In a robot joint this part passes the reducer's torque to the next link, and it must flex measurably so that strain gauges can read the torque. The reducer's output has twelve M4 threads on a 57 mm circle and a central recess 40 mm across and 2 mm deep. In that recess turns the reducer's hollow input shaft, 35 mm across, which ends 0.5 mm below the output's face. The next link seats 11 mm further along the axis, at the bottom of a 2 mm deep pilot bore of 92.06 mm; inside 71 mm this seat is open. It takes eight M5 screws on an 83 mm circle and a 4 mm dowel on the same circle. A cable tube with a 15.03 mm end is pressed into the middle. A rubber lip seal runs on the 92 mm rim. Peak torque is 204 N m and tilting moment up to 100 N m. Two per arm, 120 a year.

The torque has to cross a place where the strain is concentrated and easy to reach. Between the inner and outer screw circles I cut four curved slots, 4 mm wide, from 66 to 74 mm diameter. Four spokes remain, each about 12.9 mm wide and 9.8 mm thick.

At 204 N m each carries 204 / (4 x 0.035) = 1,460 N, about 11.5 MPa in mean shear. Tilting adds some 14 MPa of bending. That is far below what 7075-T6 bears, so the disc springs back fully, though the signal is small.

Turning from bar gives the rim, the bore and a 39.97 mm spigot for the reducer's recess in true relation. Slots and holes are then milled. Outside 65 mm the back face is relieved by 1 mm, so spokes and rim never rub on the reducer. On a flat front the spokes would rub: the next link's seat starts at 71 mm and would cover the outer 1.5 mm of each, and friction there would falsify the torque reading. So the front face is relieved by 0.2 mm inside 75 mm. The rim is bare aluminium, so its wear under the seal has to be tested.

CAD program (FreeCAD, mm):

```python
"""Sensor disc 25."""

import math
import FreeCAD as App
import Part
from FreeCAD import Vector

LINK_SCREWS = 8
SPOKES = 4
CLEAR = {2: 2.4, 3: 3.4, 4: 4.5, 5: 5.5, 6: 6.6, 8: 9, 10: 11}
Z = Vector(0, 0, 1)

out_z, out_pcd, out_n, out_screw = 21, 57, 12, (4, 16)
shaft, tube = 35, (16, 12)
disc_d, disc_t, slot = 92, 11, (66, 74)
link_pcd, link_screw, dowel = 83, (5, 16), 4


def circle_of(pcd, count, z=0, start=0):
    return [Vector(pcd / 2 * math.cos(a), pcd / 2 * math.sin(a), z) for a in (math.radians(start + 360 * k / count) for k in range(count))]


def rods(d, spots, way, length):
    return [Part.makeCylinder(d / 2, length, spot, way) for spot in spots]


def turned(profile):
    """Revolves (diameter, z) points about z."""
    points = [Vector(d / 2, 0, z) for d, z in profile]
    return Part.Face(Part.makePolygon(points + points[:1])).revolve(Vector(0, 0, 0), Z, 360)


def arc_slot(inner, outer, half_angle, z, height):
    """An arc slot with round ends, centred on +x; inner and outer are radii."""
    a = math.radians(half_angle)
    c, s = math.cos(a), math.sin(a)
    mid, end_r = (inner + outer) / 2, (outer - inner) / 2
    inner_low, inner_high = Vector(inner * c, -inner * s, z), Vector(inner * c, inner * s, z)
    outer_low, outer_high = Vector(outer * c, -outer * s, z), Vector(outer * c, outer * s, z)
    tip_low = Vector(mid * c - end_r * s, -mid * s - end_r * c, z)
    tip_high = Vector(mid * c - end_r * s, mid * s + end_r * c, z)
    wire = Part.Wire([
        Part.Arc(outer_low, Vector(outer, 0, z), outer_high).toShape(),
        Part.Arc(outer_high, tip_high, inner_high).toShape(),
        Part.Arc(inner_high, Vector(inner, 0, z), inner_low).toShape(),
        Part.Arc(inner_low, tip_low, outer_low).toShape(),
    ])
    return Part.Face(wire).extrude(Vector(0, 0, height))


SPOKE_ANGLE = 14

low, top, bore = out_z, out_z + disc_t, tube[0] - 1
relief_d, relief_z = slot[1] + 1, top - 0.2  # inside this the front stays clear of the next link's seat
disc = turned([
    (bore, low + 0.3), (bore + 0.3, low), (shaft + 1.2, low), (shaft + 1.2, low - 1.6), (shaft + 4.37, low - 1.6), (shaft + 4.97, low - 1.3), (shaft + 4.97, low), (slot[0] - 1, low), (slot[0] - 1, low + 1),
    (disc_d - 0.6, low + 1), (disc_d, low + 1.3), (disc_d, top - 0.5), (disc_d - 1, top), (relief_d, top), (relief_d, relief_z), (bore + 1, relief_z), (bore, relief_z - 0.5)])

# four slots leave the four gauged spokes
gap = arc_slot(slot[0] / 2, slot[1] / 2, 45 - SPOKE_ANGLE, low, disc_t)
cuts = [gap.rotated(Vector(0, 0, 0), Z, 360 * k / SPOKES) for k in range(SPOKES)]
cuts += rods(CLEAR[out_screw[0]], circle_of(out_pcd, out_n, low), Z, disc_t)
cuts += rods(link_screw[0], circle_of(link_pcd, LINK_SCREWS, low, 180 / LINK_SCREWS), Z, disc_t)
cuts += rods(dowel - 0.02, [Vector(link_pcd / 2, 0, low)], Z, disc_t)

result = disc.cut(cuts)
Part.show(result)
```
